We need the touch surface for two keys on top of a floor-cleaning robot, 300,000 a year. Wet fingers and dust will reach it.

Take the centre of the key opening, level with the glossy deck, as zero. The deck is 2 mm thick, with a round-ended opening of 43.6 x 14.6 mm. Under it the shell's opening is 44 x 15 mm, and the shell's underside lies at -5.4. A circuit board is screwed up from below, with its top face at -9.4.

On the board two push switches stand 10.5 mm left and right of centre; their buttons end at -6.9. A lamp at the centre must show between the keys. The board's screw bosses, 4.9 mm across, stand 30 mm left and right.

The surface should end flush with the deck, and the two keys must be told apart by touch.

One piece has to be button, spring and dust seal, so I mould it in silicone.

- A round-ended skirt of 52 x 23 mm fills the 4 mm between board and shell, and is trapped there without fixings. It ends 1.5 mm short of the screw bosses. It is moulded 4.3 mm high, so that the board squeezes it by 0.3 mm: a skirt of exactly 4 mm, moulded 0.1 mm short, would let wet and dust past.
- The raised key body is 43 x 14 mm at its root and reaches the deck's surface. With its draft of 1 degree that leaves 0.36 to 0.39 mm all round in the deck's opening, so it does not rub.
- Between body and skirt runs a web 1 mm thick and 2.5 mm wide. It bends when a key is pressed.
- Under each key a 3 mm nib reaches down 0.25 mm and stops 0.25 mm above its switch, so the mat's own weight never presses it.
- A groove 1.2 mm wide and 1 mm deep parts the two keys for the fingertip. At its middle a slot of 1.6 x 6 mm goes right through for the lamp's light. Left open, it would let drips and dust fall straight on the lamp and the live board. So after moulding the slot is filled with clear silicone, 5.4 mm deep, up to the groove's floor; that bonds to the mat and still lets the light through.

The model, in build123d:

```python
"""Key mat. Heights count from the floor under the robot: the deck's surface, the brief's zero, is at z = 79."""

from build123d import *

DRAFT = 1
HEAVY = 3.4
CUT = Mode.SUBTRACT
SIDES = (1, -1)  # left, right
DECK_Z = 79
PLATE_Z = 77
CEILING_Z = PLATE_Z - HEAVY
KEY_W = 43
KEY_H = 14
KEY_X = 10.5
KEY_BOARD_Z = 68
BOARD_T = 1.6
SQUEEZE = 0.3  # the board presses the skirt's foot up by this much


def both(*spots):
    """The spots and their mirror images across the centre line."""
    return [(s * x, y) for x, y in spots for s in SIDES]


def plates(w, h, *spots, r=0):
    with BuildSketch() as sketch:
        with Locations(*spots or [(0, 0)]):
            RectangleRounded(w, h, r) if r else Rectangle(w, h)
    return sketch.sketch


def discs(d, *spots):
    with BuildSketch() as sketch:
        with Locations(*spots or [(0, 0)]):
            Circle(d / 2)
    return sketch.sketch


def slot(w, h, *spots):
    with BuildSketch() as sketch:
        with Locations(*spots or [(0, 0)]):
            SlotOverall(max(w, h), min(w, h), rotation=90 * (h > w))
    return sketch.sketch


def prism(outline, start, end, draft=0, on=Plane.XY):
    """An outline extruded from one level to another; it narrows by the draft as it goes."""
    with BuildPart() as feature:
        extrude(outline, abs(end - start), dir=(0, 0, 1), taper=draft)
        if end < start:
            mirror(about=Plane.XY, mode=Mode.REPLACE)
    return on.offset(start).location * feature.part


def pad(outline, start, end, draft=DRAFT, on=Plane.XY):
    add(prism(outline, start, end, draft, on))


def pocket(outline, start, end, draft=DRAFT, on=Plane.XY):
    add(prism(outline, start, end, draft, on), mode=CUT)


base = KEY_BOARD_Z + BOARD_T
with BuildPart() as mat:
    pad(slot(KEY_W + 9, KEY_H + 9), base - SQUEEZE, CEILING_Z, 0)
    pocket(slot(KEY_W + 5, KEY_H + 5), base - SQUEEZE, CEILING_Z - 1, 0)
    pad(slot(KEY_W, KEY_H), CEILING_Z, DECK_Z)
    pocket(plates(1.2, KEY_H + 1), DECK_Z, DECK_Z - 1)
    pad(discs(3, *both((KEY_X, 0))), CEILING_Z - 1, base + 2.75)
    pocket(slot(1.6, 6), CEILING_Z - 1, DECK_Z, 0.5)  # filled after moulding with clear silicone, up to the groove's floor; the lamp shines through

result = mat.part
```
